This is the water vessel of a double-walled hot water urn. Heights are above the table, radii from the urn's axis.

- Floor's inside face at 115. Hold 4.5 L below a visible mark, itself below a coffee basket that reaches down to 277.
- Let in that basket, 174 across; stay 8 clear of an outer shell of 104.6 inside radius.
- Rest on that shell's top edge, at 331.
- Carry a lid at 349 that drops 6 into the mouth and is 211.8 across there.
- Tap at the front, axis at 135: a 16 shank, a 20 shoulder bearing at radius 94.4 outside, a flat seal 24 across inside, squeezed 0.5.
- Heater neck through the floor's centre: 56 across, with a flat 26.8 from the axis, turned 20° clockwise from the right.
- M4 screws: left and right at 312 and 324, front at 294. Each side pair carries 50 N upward, 50 outboard.
- Hot water and coffee, daily cleaning.
- 20,000 a year.

From the floor at 115 to a mark at 275 there are 160 mm. 4.5 L then needs a radius of √(4,500,000 / 160π) = 94.6 mm, so I take 95. That leaves 9 mm to the shell.

I draw it in one piece from 0.6 mm 304, so no seam is under water. The blank is over 450 mm across, more than 2.3 times the tank's diameter and too much for one draw. It takes three, with an anneal. The wall therefore only opens toward the mouth: a shoulder steps out onto the shell, and a collar of 106.4 mm radius takes the lid. The rim is curled, so there is no raw edge.

A round wall would fall away 0.76 mm across the tap's seal, more than its squeeze, so a 26 mm flat is pressed in. The fill mark is a 24 mm rib pressed inward at the back. All five screw holes lie above it.

The part in FreeCAD (millimetres):

```python
"""Tank. The named heights (..._Z) are above the table; the solid's own z = 0 is its floor's inside face, 115 above the table."""

import math

import FreeCAD as App
import Part
from FreeCAD import Vector

TANK_R, TANK_T, FLOOR_Z = 95, 0.6, 115  # inside radius, sheet and floor
COLLAR_R, SHOULDER_Z, RIM_Z, RIM_BEAD = 107, 331, 349, 3.4
MAX_Z, MAX_MARK, FLAT_D, PRESSED_R = 275, (24, 3), 26, 93.8  # the fill mark at 4.5 litres and the tap's flat, pressed in to this radius
M4_CLEAR = 4.5
HANDLE_SCREW_ZS = (312, 324)
TAP_Z = 135
SHANK_HOLE = 16.2
HOLDER_Z = 288
HOLDER_H = 12
HEATER_HOLE = 56.5
HEATER_ANGLE, HEATER_FLAT = -20, 26.8  # a flat on its neck keys it in the floor


def curl(r, z, d, tuck):
    """The last corners of a rim at the height z: it rolls under at the radius r, d thick, and runs back by tuck."""
    return [(r, z, d / 2 - 0.05), (r, z - d, d / 2 - 0.05), (r - tuck, z - d)]


COLLAR_IN, TANK_H = COLLAR_R - TANK_T, RIM_Z - FLOOR_Z
TANK = [(0, 0), (TANK_R, 0, 6), (TANK_R, SHOULDER_Z + TANK_T - FLOOR_Z, 3), (COLLAR_IN, SHOULDER_Z + TANK_T - FLOOR_Z, 1.4),
        (COLLAR_IN, TANK_H, RIM_BEAD / 2), *curl(COLLAR_IN + RIM_BEAD, TANK_H, RIM_BEAD, 2.2)]
TANK_SCREWS = [(angle, z) for angle in (0, 180) for z in HANDLE_SCREW_ZS] + [(270, HOLDER_Z + HOLDER_H / 2)]


def line(start, end):
    return Part.LineSegment(start, end).toShape()


def quarter(start, end, centre):
    """A quarter of a circle."""
    middle = centre + (start + end - centre * 2) * math.sqrt(0.5)
    return Part.Arc(start, middle, end).toShape()


def sheet(corners, thickness):
    """The upright section of a formed sheet, whose metal lies to the right of the corners."""

    def right(direction):
        return Vector(direction.z, 0, -direction.x) * thickness

    points = [Vector(corner[0], 0, corner[1]) for corner in corners]
    first = (points[1] - points[0]).normalize()
    last = (points[-1] - points[-2]).normalize()

    # the ends and the centre of each square bend's arc, on both faces of the sheet
    near, far = [], []
    for before, point, after, corner in zip(points, points[1:], points[2:], corners[1:]):
        into, out = (point - before).normalize(), (after - point).normalize()
        start, end = point - into * corner[2], point + out * corner[2]
        centre = start + out * corner[2]
        near.append((start, end, centre))
        far.append((end + right(out), start + right(into), centre))

    edges, at = [], points[0]
    for start, end, centre in near:
        edges += [line(at, start), quarter(start, end, centre)]
        at = end
    tip = points[-1] + right(last)
    edges += [line(at, points[-1]), line(points[-1], tip)]
    at = tip
    for start, end, centre in reversed(far):
        edges += [line(at, start), quarter(start, end, centre)]
        at = end
    foot = points[0] + right(first)
    edges += [line(at, foot), line(foot, points[0])]
    return Part.Face(Part.Wire(edges))


def on_wall(shape, angle, z, radius):
    """The shape set on a round wall: its z points outward and its x downward."""
    turn = App.Placement(Vector(0, 0, z), App.Rotation(Vector(0, 0, 1), angle))
    stand = App.Placement(Vector(radius, 0, 0), App.Rotation(Vector(0, 1, 0), 90))
    placed = shape.copy()
    placed.Placement = turn.multiply(stand)
    return placed


def wall_hole(diameter, angle, z):
    drill = Part.makeCylinder(diameter / 2, 5, Vector(0, 0, -2.5))
    return on_wall(drill, angle, z - FLOOR_Z, TANK_R)


def flared_slot(length, width, height):
    """A slot along y, length between its end centres, that widens upward at 45 degrees."""
    r, top = width / 2, width / 2 + height
    end = Part.makeCone(r, top, height, Vector(0, 0, 0), Vector(0, 0, 1), 180)
    end.translate(Vector(0, length / 2, 0))
    other_end = end.rotated(Vector(0, 0, 0), Vector(0, 0, 1), 180)
    y = -length / 2
    profile = Part.makePolygon([
        Vector(-r, y, 0), Vector(r, y, 0), Vector(top, y, height), Vector(-top, y, height), Vector(-r, y, 0),
    ])
    middle = Part.Face(profile).extrude(Vector(0, length, 0))
    return middle.multiFuse([end, other_end]).removeSplitter()


def heater_hole():
    flat = HEATER_FLAT + 0.2
    hole = Part.makeCylinder(HEATER_HOLE / 2, 4, Vector(0, 0, -2))
    keyed = Part.makeBox(HEATER_HOLE + flat, 2 * HEATER_HOLE, 10, Vector(-HEATER_HOLE, -HEATER_HOLE, -5))
    return hole.common(keyed).rotated(Vector(0, 0, 0), Vector(0, 0, 1), HEATER_ANGLE)


marks = [
    (270, TAP_Z, Part.makeCone(FLAT_D / 2, FLAT_D / 2 + 3, 3)),
    (90, MAX_Z, flared_slot(MAX_MARK[0] - MAX_MARK[1], MAX_MARK[1], 3)),
]

tank = sheet(TANK, TANK_T).revolve(Vector(0, 0, 0), Vector(0, 0, 1), 360)
for angle, z, mark in marks:
    boss = on_wall(mark, angle, z - FLOOR_Z, PRESSED_R)
    boss = boss.common(Part.makeCylinder(TANK_R + TANK_T / 2, TANK_H))
    recess = on_wall(mark, angle, z - FLOOR_Z, PRESSED_R + TANK_T)
    tank = tank.fuse(boss).cut(recess)
tank = tank.cut(heater_hole())
tank = tank.cut(wall_hole(SHANK_HOLE, 270, TAP_Z))
for angle, z in TANK_SCREWS:
    tank = tank.cut(wall_hole(M4_CLEAR, angle, z))

result = tank.removeSplitter()
Part.show(result)
```
